A two-wheeled classroom rover normally rests on its wheels and a front support. If it rocks backward, something has to catch the frame before the rods at its rear touch the floor. Design that skid. It hangs from two level wooden rods, 4.76 mm in diameter and 26 mm apart, whose axes are both 20 mm above the floor. Its middle is 90 mm behind the wheels' axle, and the front support is 98 mm ahead of that axle. The rover drives forward and back, square to the rods. In normal driving the skid must stay off the floor, also when the lobed wheels sink by 0.4 mm as they roll. Allow 5.5 N upward, half of the robot's weight. Pupils clip it on from below without tools. Smooth indoor floors; 200 a year.

The runner is half an ellipse that reaches 18 mm below the rods, which leaves 2 mm to the floor. When the wheels sink by 0.4 mm, the frame tips about its front support, and the skid sinks by 0.4 x (98 + 90) / 98 = 0.8 mm. That leaves 1.2 mm, so in normal driving the skid takes no load off the wheels. Its curve rises both ways and slides over small edges forward and back. Two jaws open upward and snap over the rods. They are 4.46 mm across when empty, so the rods are gripped, and a slanting 1.2 mm slit below each one lets it spring. Floor load pushes the rods deeper into the jaws, so 10 mm of thickness is enough. The middle is cut out between the jaws, and a 3.6 mm eye sits below that. I print it in PETG, lying flat, so that the jaws flex within the layers.

CAD program (build123d, mm):

```python
"""Rear skid. The origin is midway between the rods' axes, 20 mm above the floor; Y points up, and Z along the rods."""

import functools
from build123d import *

DOWEL_D = 4.76
PITCH = 26
HALF = PITCH / 2
JAW_SET = 0.3  # a jaw is a spring: it is drawn and printed so much narrower than the dowel that spreads it
JAW_R = 4.4
THROAT = 4.1
LIP = 1.9  # from the dowel's axis to where the throat flares
SLIT_W = 1.2
JAW_ROUND = 0.7
LEAD_IN = 0.4
WHEEL_R = 33
LOWER_Z, MIDDLE_Z, UPPER_Z = (WHEEL_R + k * PITCH for k in range(3))
SKID_T, SKID_SLIT, SKID_EYE, SKID_EYE_AT = 10, (8.4, -9.6), 3.6, 13
REAR_CLEAR = 2  # more than a wheel drops between two lobes, so that the skids never lift it off the floor
TWO_JAWS = [(-HALF, 0), (HALF, 0)]


def mirrored(side):
    """The corners of an outline that is symmetric about Y, from those of its right side."""
    return [*side, *[(-x, y) for x, y in reversed(side)]]


@functools.cache
def jaw_void():
    """The room in one empty jaw: two arcs of the dowel's radius, each set in from the origin, and a throat that flares toward +Y."""
    with BuildSketch() as s:
        with Locations((JAW_SET / 2, 0)):
            Circle(DOWEL_D / 2)
        with Locations((-JAW_SET / 2, 0)):
            Circle(DOWEL_D / 2, mode=Mode.INTERSECT)
        Polygon(*mirrored([(THROAT / 2, 0), (THROAT / 2, LIP), (THROAT / 2 + 1, LIP + 3)]), align=None)
    return s.sketch


def jaw_mouths(length):
    """Lead-ins for both ends of a jaw."""
    r = DOWEL_D / 2 - JAW_SET / 4
    with BuildPart() as p:
        with BuildSketch(Plane.XZ):
            Polygon((0, 0), (r + LEAD_IN, 0), (r - LEAD_IN, 2 * LEAD_IN), (r - LEAD_IN, length - 2 * LEAD_IN), (r + LEAD_IN, length), (0, length), align=None)
        revolve(axis=Axis.Z)
    return p.part


clear = REAR_CLEAR

drop = LOWER_Z - HALF - clear
with BuildPart() as p:
    with BuildSketch() as s:
        Ellipse(HALF + JAW_R + 0.1, drop)
        Rectangle(2 * PITCH, PITCH, align=(Align.CENTER, Align.MIN), mode=Mode.SUBTRACT)
        with Locations(TWO_JAWS):
            Circle(JAW_R)
            add(jaw_void(), mode=Mode.SUBTRACT)
        with Locations((0, 1)):
            Circle(HALF - JAW_R + 0.2, mode=Mode.SUBTRACT)
        for i in (-1, 1):
            SlotCenterPoint((i * (HALF + SKID_SLIT[0]) / 2, SKID_SLIT[1] / 2), (i * HALF, 0), SLIT_W, mode=Mode.SUBTRACT)
        with Locations((0, -SKID_EYE_AT)):
            Circle(SKID_EYE / 2, mode=Mode.SUBTRACT)
        fillet([v for v in s.vertices() if v.Y > LIP + 1], JAW_ROUND)
    extrude(amount=SKID_T)
    with Locations(TWO_JAWS):
        add(jaw_mouths(SKID_T), mode=Mode.SUBTRACT)

result = p.part
```
